We need the anticlockwise propeller (seen from above) for a guarded indoor quadcopter. It must lift 16 g in a hover at about 27,000 rpm for no more than 0.7 mN m, and run up to 34,400 rpm.

All heights are from the motor's front face, on its axis:
- The shaft is 1.0 mm across and stands 5 mm out.
- The motor's seat reaches 0.9 mm up, out to a radius of 5 mm.
- Spokes below rise from −2.0 mm at the seat to +0.1 mm at the guard.
- The guard's throat has a radius of 23 mm, and its crest stands at 6.4 mm. The blades must stay below that crest.

It will hit walls and curtains, and users replace it by hand, without tools. 400,000 a year.

With a radius of 21 mm the tips clear the throat by about 2 mm. The disc then needs an inflow of √(0.157 / (2 × 1.2 × 0.00139)) = 6.9 m/s; a pitch of 26 mm advances 11.7 m/s at 27,000 rpm, which leaves the blades an angle to work at. Inboard the twist is capped at 30°.

Polypropylene bends in a crash where a stiffer plastic chips, and it moulds quickly. The blades are 0.7 to 0.8 mm thick over most of their length, with 0.2 mm edges that thicken within about 1 mm so that they fill. At 34,400 rpm a blade of some 0.065 g, centred at 12 mm, pulls 10 N. Over about 3 mm² at the hub that is 3 MPa.

The bore is 0.99 mm with three crush flats at 0.91, so it presses on by hand. It ends 3.7 mm deep, which leaves the hub 0.4 mm above the seat. The hub is cored round the shaft's boss to keep its walls thin.

The part in CadQuery (millimetres):

```python
"""Propeller CCW. Turns anticlockwise seen from above; its origin lies under the hub, 1.3 mm above the motor's front face.
MOTOR_TOP_Z and PROP_Z are the heights of that face and of the origin above the floor that the quadcopter stands on."""

import math
import cadquery as cq

SHAFT_D = 1.0
SHAFT_L = 5
MOTOR_TOP_Z = 22.6
RIB_PRESS = 0.09
PROP_Z, HUB_R, HUB_H, PROP_PITCH, BLADE_TOP = 23.9, 3.45, 6.6, 26, 3.6
BLADE_EDGE_T, BLADE_TAPER, BLADE_SHOULDER = 0.2, 1.1, 0.85  # this far from its edges a blade has that share of its thickness, so that it fills
BLADE = [(2.6, 1.4, 3.4, 0.9), (5, 2.0, 5.2, 0.8), (9, 2.8, 7.6, 0.75), (13, 2.9, 7.8, 0.75), (17, 2.4, 6.4, 0.72), (19.6, 1.8, 4.6, 0.7), (21, 1.2, 2.6, 0.5)]
BLADE_STEEPEST = 30


def across(points, half_width):
    """A side profile (x, z), extruded to both sides of y = 0."""
    return cq.Workplane("XZ").polyline(points).close().extrude(half_width, both=True)


def turned(points):
    """A half section (r, z), revolved about z."""
    return cq.Workplane("XZ").polyline(points).close().revolve(360, (0, 0, 0), (0, 1, 0))


def blade_line(radius, lead, chord):
    """Front edge, middle and rear edge (y, z) of a blade that lies along +x and moves toward +y."""
    angle = min(math.atan(PROP_PITCH / (2 * math.pi * radius)), math.radians(BLADE_STEEPEST))
    width, drop, camber = chord * math.cos(angle), chord * math.sin(angle), 0.05 * chord
    return (lead, BLADE_TOP), (lead - width / 2, BLADE_TOP - drop / 2 + camber), (lead - width, BLADE_TOP - drop)


def blade_section(radius, lead, chord, thickness):
    """The closed outline of a blade at this radius."""
    camber = cq.Edge.makeThreePointArc(*[cq.Vector(p) for p in blade_line(radius, lead, chord)])
    taper = min(BLADE_TAPER / chord, 0.25)
    steep = chord / (camber.startPoint() - camber.endPoint()).x
    section = [(0, BLADE_EDGE_T), (taper, BLADE_SHOULDER * thickness), (0.5, thickness), (1 - taper, BLADE_SHOULDER * thickness), (1, BLADE_EDGE_T)]
    middle = [(camber.positionAt(share), steep * t / 2) for share, t in section]
    upper = [(p.x, p.y + half) for p, half in middle]
    lower = [(p.x, p.y - half) for p, half in middle]
    return (
        cq.Workplane("YZ", origin=(radius, 0, 0))
        .moveTo(*upper[0])
        .spline(upper[1:], includeCurrent=True)
        .lineTo(*lower[-1])
        .spline(lower[-2::-1], includeCurrent=True)
        .close()
        .val()
    )


blade = cq.Workplane(obj=cq.Solid.makeLoft([blade_section(*row) for row in BLADE]))

dome = cq.Edge.makeTangentArc(cq.Vector(HUB_R, BLADE_TOP + 0.4), cq.Vector(-0.03, 1), cq.Vector(0.9, HUB_H))
dome_middle = dome.positionAt(0.5)
hub = (
    cq.Workplane("XZ")
    .polyline([(0.9, HUB_H), (0, HUB_H), (0, 0), (HUB_R - 0.45, 0), (HUB_R, 1.1), (HUB_R, BLADE_TOP + 0.4)])
    .threePointArc((dome_middle.x, dome_middle.y), (0.9, HUB_H))
    .close()
    .revolve(360, (0, 0, 0), (0, 1, 0))
)
propeller = hub.union(blade).union(blade.rotate((0, 0, 0), (0, 0, 1), 180))

# the hub is cored from below, round the shaft's boss
propeller = propeller.cut(turned([(1.2, 0), (2.35, 0), (2.3, 4.3), (1.7, 5.2), (1.27, 5.2)]))

# the bore is 1% under the shaft, and has three flats that crush on it
bore, grip, depth = 0.99 * SHAFT_D / 2, (SHAFT_D - RIB_PRESS) / 2, MOTOR_TOP_Z + SHAFT_L - PROP_Z
propeller = propeller.cut(turned([(0, 0), (bore + 0.25, 0), (bore, 0.3), (bore, depth), (0, depth)]))
flat = across([(grip, depth + 0.1), (grip, 0.6), (grip + 0.1, 0.35), (grip + 0.1, depth + 0.1)], 0.25)
for angle in (0, 120, 240):
    propeller = propeller.union(flat.rotate((0, 0, 0), (0, 0, 1), angle))

result = propeller
```
